- A grey frame round the dark face plate of a small toy robot; it covers the joint between plate and head.
- Coordinates: x from the middle, z from the floor, y = 0 at the shell seam, face toward -y.
- Head: ellipsoid about z = 62, radius 23.8 mm in plan, half height 22 mm. Its recess is 0.55 mm deep, 0.1 mm outside this symmetrical line (x, z): 0, 73.5; 12.3, 71.6; 20.3, 63.8; 21, 59.3; 16, 49.3; 5.5, 46.3; 0, 46.2.
- Face plate, 0.12 mm inside this line: 0, 71.2; 12.2, 69.6; 18.9, 62.8; 19.4, 59; 14.9, 50.3; 6.5, 48.4; 0, 50.8. It stands 0.5 mm above the head.
- Recess and plate edges lean toward the point (0, 12, 60).
- Two 1.3 mm holes go through the 1.5 mm head wall at z = 72.2 and 48.6.
- Handled by children, who pick at edges, and dropped from 0.85 m. 200,000 a year.

The frame is narrow, only 1.6 mm at the sides as seen from the front and about 3 mm across its curved face, so it needs depth to be handled and a sure hold on the head. I make it a ring moulded in grey ABS, so that the colour goes right through and can't wear off.

It fills the recess to 0.05 mm from the floor, which leaves room for cement, and rises 0.65 mm above the head. That makes it about 1.15 mm thick. It also puts the rim 0.15 mm above the face plate, so a fingernail doesn't catch the plate's edge.

Both edges lean toward the given point, as the recess and plate do, so the gaps stay even through the depth.

Two 1.2 mm pegs on the centre line set its place and stop it turning. They reach 0.2 mm past the inside of the head wall, where solvent cement can be put on without marking the face.

The pegs alone don't hold the frame surely enough. Its outer edge stands 0.65 mm above the head, where a nail can catch it, and the sides lie about 24 mm from either peg, so a child could then prise them up and tear the frame off. Before the frame is laid in, a thin line of solvent cement therefore also goes on the recess floor down both sides, along the middle of the strip that the frame covers. This cement is thickened with dissolved ABS, so that it fills the 0.05 mm gap and doesn't run. The line lies more than 1 mm from either edge of the strip, which keeps it off the face.

The model, in FreeCAD:

```python
"""Visor rim."""

import math
import FreeCAD as App
import Part
from FreeCAD import Vector

WALL = 1.5
CEMENT = 0.05  # gap over the recess floor, where a line of cement holds each side
REACH = 28  # from the seam to beyond either shell
HEAD_Z, HEAD_R, HEAD_H = 62, 23.8, 22  # centre, radius in plan, half height
RIM_LINE = [(0, 73.5), (6.5, 73.1), (12.3, 71.6), (17.5, 68.3), (20.3, 63.8), (21, 59.3), (19.7, 53.7), (16, 49.3), (10.5, 46.9), (5.5, 46.3), (0, 46.2)]
VISOR_LINE = [(0, 71.2), (6.5, 70.9), (12.2, 69.6), (16.6, 66.7), (18.9, 62.8), (19.4, 59), (18.2, 54), (14.9, 50.3), (10.5, 48.6), (6.5, 48.4), (3.8, 49), (1.7, 50.2), (0, 50.8)]
FACE_DEPTH = 0.55
RIM_RISE = 0.65
FACE_APEX = (0, 12, 60)  # the edges of rim and visor lean toward this point
PEG_D = 1.2
RIM_PEGS = [(0, 72.2), (0, 48.6)]


def head_y(x, z, grow=0.0):
    """How far the head's surface lies from the seam."""
    return math.sqrt((HEAD_R + grow) ** 2 * (1 - ((z - HEAD_Z) / (HEAD_H + grow)) ** 2) - x * x)


def post(x, z, d, tip, root):
    """A round post along y, d across."""
    return Part.makeCylinder(d / 2, abs(root - tip), Vector(x, tip, z), Vector(0, root - tip, 0))


def ball(grow):
    """The front half of the head."""
    r, h = HEAD_R + grow, HEAD_H + grow
    ellipse = Part.Ellipse(Vector(-r, 0, HEAD_Z), Vector(0, 0, HEAD_Z + h), Vector(0, 0, HEAD_Z))
    arc = Part.ArcOfEllipse(ellipse, -math.pi / 2, math.pi / 2).toShape()
    axis = Part.makeLine(Vector(0, 0, HEAD_Z + h), Vector(0, 0, HEAD_Z - h))
    profile = Part.Face(Part.Wire([arc, axis]))
    return profile.revolve(Vector(0, 0, 0), Vector(0, 0, 1), 180)


def face_cone(line):
    """The cone through an outline on the face."""
    apex = Vector(*FACE_APEX)
    outline = [*line, *[(-x, z) for x, z in line[-2:0:-1]]]
    spots = [Vector(x, -head_y(x, z), z) - apex for x, z in outline]
    sections = []
    for y in (-3, -REACH):
        curve = Part.BSplineCurve()
        curve.interpolate(Points=[apex + p * ((y - apex.y) / p.y) for p in spots], PeriodicFlag=True)
        sections.append(Part.Wire([curve.toShape()]))
    return Part.makeLoft(sections, True, True)


def pegs(points):
    return [post(x, z, PEG_D, 0.2 - head_y(x, z, -WALL), -head_y(x, z)) for x, z in points]


rim = ball(RIM_RISE)
rim = rim.common(face_cone(RIM_LINE))
rim = rim.cut(ball(CEMENT - FACE_DEPTH))
rim = rim.cut(face_cone(VISOR_LINE))
rim = rim.fuse(pegs(RIM_PEGS))

result = rim
Part.show(result)
```
